- Job: the first thing that furniture and skirting boards touch when a cleaning robot runs into them. It should leave no mark and soften the knock.
- It sits on the outside of a hard plastic bumper. From the body's centre, with the floor at z = 0, that wall has a radius of 163.5 at its lower edge, z = 20, and leans in 0.04 mm per mm of height.
- The bumper covers the front and ends 8 mm behind the centre on each side.
- A window in the nose, 50 mm wide, starts at z = 43 and must stay clear.
- Knocks: 3.15 kg at 0.31 m/s, many times a day, from the front and the front flanks.
- Floor dust, damp and household cleaners.
- 60,000 a year.

Each knock brings 0.15 J, and the surface must not scratch paint, so the strip is NBR rubber, pressed in a mould to the bumper's curve. Moulded to shape, it lies on the leaning wall without being stretched.

It is 1.2 mm thick, which adds only about 2 mm to the robot's width. It starts at the bumper's lower edge and is 9.5 mm high, ending at z = 29.5, so 13.5 mm remain below the window. Its back has the wall's lean of 0.04 mm per mm and bears over its whole height.

The outer edges are rounded, 0.6 mm above and 0.4 mm below, so that they don't catch and peel. The strip ends 9 mm ahead of the centre on both sides. Beyond that the wall runs almost parallel to the direction of travel and slides along furniture rather than hitting it.

The part in CadQuery (millimetres):

```python
"""Bumper strip."""

import cadquery as cq

DRAFT = 1
BODY_R, SKIRT_Z, LEAN = 163.5, 20, 0.04  # the side wall leans in by LEAN a millimetre
STRIP_H = 9.5
STRIP_T = 1.2
STRIP_END = -9


def wall_r(z):
    return BODY_R - LEAN * (z - SKIRT_Z)


def pad(x0, x1, y0, y1, z0, z1, draft=DRAFT):
    """A block on z0, extruded to z1; it narrows on the way by the draft."""
    return (
        cq.Workplane("XY", origin=((x0 + x1) / 2, (y0 + y1) / 2, z0))
        .rect(x1 - x0, y1 - y0)
        .extrude(z1 - z0, taper=draft)
    )


top = SKIRT_Z + STRIP_H
outer = cq.selectors.RadiusNthSelector(-1)

strip = (
    cq.Workplane("XZ")
    .polyline([
        (BODY_R, SKIRT_Z),
        (BODY_R + STRIP_T, SKIRT_Z),
        (wall_r(top) + STRIP_T, top),
        (wall_r(top), top),
    ])
    .close()
    .revolve(360, (0, 0, 0), (0, 1, 0))
    .faces("<Z").edges(outer).fillet(0.4)
    .faces(">Z").edges(outer).fillet(0.6)
    .intersect(pad(-180, STRIP_END, -180, 180, SKIRT_Z - 1, top + 1))
)

result = strip
```
